This is the floor of an outdoor meter socket box that hangs on a house wall. Cables rise through it from underground. Positions are measured from the box's centreline and from the inner face of its back.

- It closes the box between the back and two sides of 1.5 mm steel. These stand 327 mm apart inside, and their bends have a 1.2 mm inside radius.
- The cover's inner face lies 119.5 mm forward. Rain that gets in must run out at the front and the back.
- Conduits need holes of 22.2, 44, 62.7, 75.4 and 91.3 mm, each closed until a crew opens it.
- Three supply cables drop from lugs 66, 98 and 130 mm right of centre into the largest conduit.
- A hasp under the floor has two 4 mm rivets, 9.5 mm either side of centre and 102.5 mm forward. It may be pressed down with 200 N at 120 mm forward.
- We need 60,000 a year.

The floor must hold the hasp, let water out and offer five conduit sizes. At 60,000 a year it is stamped in a progressive die from 1.5 mm galvanised steel.

Flanges 16 mm high turn up on all four edges. Those at the back and sides lap the box for spot welds. The front one stiffens the free edge just ahead of the rivets, where the hasp applies about 200 x 0.0175 = 3.5 N m. The corners are left open by 2.7 mm, so the flanges fold freely and clear the box's bends.

The floor ends 114.5 mm forward, which leaves a 5 mm drain gap behind the cover. A 16 mm notch in the back flange drains the rear.

The 91.3 mm knockout is centred 106 mm right. It spans 60 to 152 mm, under the centres of all three lugs, and leaves 17 mm of sheet to the next hole. Each slug stands 1.2 mm up into the box until it is knocked out.

The part in build123d (millimetres):

```python
"""Bottom wall, flanges up.

The origin is on the underside, on the box's centreline and midway between the front and back edges.
+Y points to the box's back: a place at y lies 57.25 - y forward of the back's inner face.
"""

from build123d import *

T, BEND_R = 1.5, 1.2
CORNER = T + BEND_R
WIDTH = 330
DEPTH = 121
FLANGE = 16
DRAIN_GAP = 5
DRAIN_W = 16  # notch in the bottom wall's back flange
KNOCKOUT_H = 1.2  # a slug is sheared through all round but for its tie, and drawn as a plain step
KO_HALF, KO_1_QUARTER, KO_2, KO_2_HALF, KO_3 = 22.2, 44, 62.7, 75.4, 91.3  # UL 50 holes for 1/2 to 3 in conduit
BOTTOM_KNOCKOUTS = [(-121, 14, KO_2), (-63, -24, KO_1_QUARTER), (-60, 34, KO_HALF), (6, 7, KO_2_HALF), (106, 0, KO_3)]
HASP_RIVETS = [(-9.5, 17), (9.5, 17)]
RIVET_HOLE = 4.2
BOTTOM_W, BOTTOM_D = WIDTH - 2 * T, DEPTH - DRAIN_GAP - T
BOTTOM_RIVETS = [(x, y - DRAIN_GAP - BOTTOM_D / 2) for x, y in HASP_RIVETS]
UP = (Align.CENTER, Align.CENTER, Align.MIN)


def bent(path, t, r):
    """Section of a strip t thick along a centre line, with bends of inside radius r."""
    with BuildSketch() as section:
        with BuildLine():
            FilletPolyline(path, radius=r + t / 2) if len(path) > 2 else Line(path)
        trace(line_width=t)
    return section.sketch


def channel_path(width, height):
    """Centre line of a U in the enclosure's sheet, by its outside sizes."""
    x = (width - T) / 2
    return [(-x, height), (-x, T / 2), (x, T / 2), (x, height)]


def half_shear(places, d, h, t=T):
    for sink, mode in ((0, Mode.ADD), (t, Mode.SUBTRACT)):
        with Locations([p * Pos(0, 0, -sink) for p in places]):
            Cylinder(d / 2, h, align=UP, mode=mode)


with BuildPart() as wall:
    for plane, width, length in ((Plane.XZ, BOTTOM_W, BOTTOM_D), (Plane.YZ, BOTTOM_D, BOTTOM_W)):
        with BuildSketch(plane):
            add(bent(channel_path(width, FLANGE), T, BEND_R))
        extrude(amount=length / 2 - CORNER, both=True)
    with Locations((0, BOTTOM_D / 2)):
        Box(DRAIN_W, 2 * CORNER, FLANGE, align=UP, mode=Mode.SUBTRACT)
    for x, y, d in BOTTOM_KNOCKOUTS:
        half_shear([Pos(x, y, T)], d, KNOCKOUT_H)
    with Locations(BOTTOM_RIVETS):
        Hole(RIVET_HOLE / 2)

result = wall.part
```
